The front wall of a dark chamber, through which a drawer brings out the microplate. Take x from the left side wall's inner face and heights from the chamber floor, in mm.

- Side walls, 6 thick, at x −6 to 0 and 306 to 312, run 1.8 past this wall's inner face.
- Floor groove: 6.4 wide, 2 deep. The deck rests at 58, and its lip drops inside the walls to 56. M3 screws enter 6 deep from both, at x 19, 114, 264.
- Drawer: x 138 to 301, height 31 to 42. Plates stand on it at 36; stop any taller than 15.6.
- Fully out, the drawer's nut block (x 227 to 263, down to 17) and a pin (x 293, down to 17.9) must meet the inner face, at up to 2π × 90 N mm / 8 mm = 71 N.
- Door frame outside: countersunk M3 from within, at x 143.5, 219.5, 295.5, height 13, and x 138, 301, height 53.7.

No light may pass the joints. 200 a year.

Light must find no straight way in, so each end has a step 2 mm deep that the side wall laps into, the foot stands in the floor's groove, and the deck's lip covers the top joint by 2 mm. I saw 6 mm flat bar of 6061-T6 to 318 mm, mill the steps and the opening, and anodise it black. It is 60 mm high.

The opening is 168 mm wide, 2.5 mm more than the drawer on each side. Its top edge at 51.6 mm stops ware over 15.6 mm. The sill at 23.5 mm leaves 6.5 mm of wall for the nut block to strike and 5.6 mm for the pin.

The lower corners have a 3.5 mm radius, the upper ones 12 mm. With 3.5 mm there too, the 6.7 mm countersinks for the door frame would break into the opening. The larger radius leaves 1.6 mm of metal.

The edges are tapped M3, 7 mm deep. Above the opening only 6.4 mm is left, so that thread runs right through, still enough for 6 mm of screw.

The model, in build123d:

```python
"""Front wall. The left side wall's inner face lies at x = -124, the chamber floor at z = 60."""

from build123d import *

SKIRT = 54
DOOR_X = 95.5
DOOR_Z = 77
MOUTH_W, SILL, LINTEL, MOUTH_R = 168, 83.5, 111.6, (3.5, 12)  # the lintel stops plates taller than 15.6
BEZEL_HOLES = [(x, 73) for x in (-76, 0, 76)] + [(x, 113.7) for x in (-81.5, 81.5)]
PLATE_T = 6
LAP = 2
WALL_H = 60
X0 = -124
X1 = 182
FLOOR = SKIRT + PLATE_T
WALL_Z = FLOOR - LAP
WALL_TOP = WALL_Z + WALL_H
FRONT_HOLES = (-105, -10, 140)
HIGH = (Align.CENTER, Align.CENTER, Align.MAX)
PITCH = {2.5: 0.45, 3: 0.5, 4: 0.7, 5: 0.8, 6: 1, 8: 1, 12: 1.5}
CUT = Mode.SUBTRACT
Y = Vector(0, 1, 0)
Z = Vector(0, 0, 1)


def facing(x, y, z, way, across=None):
    return Plane(origin=(x, y, z), x_dir=across, z_dir=way).location


def block(x, y, z, mode=Mode.ADD):
    with Locations((sum(x) / 2, sum(y) / 2, sum(z) / 2)):
        Box(abs(x[1] - x[0]), abs(y[1] - y[0]), abs(z[1] - z[0]), mode=mode)


def bore(d, depth):
    Cylinder(d / 2, depth, align=HIGH, mode=CUT)


def tapped(d, depth):
    """A blind thread over its deeper core hole."""
    bore(d, depth)
    bore(d - PITCH[d], depth + 2 * PITCH[d])


def sunk(d, depth):
    """A clearance hole for an ISO 10642 head."""
    Cone(d / 2, 1.12 * d, 0.62 * d, align=HIGH, mode=CUT)
    bore(d + 0.4, depth)


def wall(ends, holes, lapped):
    """A wall along x, with its inner face on y = 0 and its outer one toward -y."""
    with BuildPart() as bar:
        block(ends, (-PLATE_T, 0), (WALL_Z, WALL_TOP))
        for x in lapped:
            block(x, (-LAP, 0), (WALL_Z, WALL_TOP), CUT)
        with Locations(*[facing(x, -PLATE_T / 2, z, way) for x in holes for z, way in ((WALL_TOP, Z), (WALL_Z, -Z))]):
            tapped(3, 7)
    return bar.part


def end_wall(holes):
    return wall((X0 - PLATE_T, X1 + PLATE_T), holes, [(X0 - PLATE_T, X0 + 0.2), (X1 - 0.2, X1 + PLATE_T)])


def mouth(grow=0):
    """The drawer's way out, drawn about DOOR_X and DOOR_Z."""
    with BuildSketch() as opening:
        with Locations((0, (SILL + LINTEL) / 2 - DOOR_Z)):
            Rectangle(MOUTH_W + 2 * grow, LINTEL - SILL + 2 * grow)
        for level, radius in zip((0, -1), MOUTH_R):
            fillet(opening.vertices().group_by(Axis.Y)[level], radius + grow)
    return opening.sketch


with BuildPart() as front:
    add(end_wall(FRONT_HOLES))
    with BuildSketch(Plane.XZ):
        add(Pos(DOOR_X, DOOR_Z) * mouth())
    extrude(amount=PLATE_T, mode=CUT)
    with Locations(*[facing(DOOR_X + x, 0, z, Y) for x, z in BEZEL_HOLES]):
        sunk(3, PLATE_T)

result = front.part
```
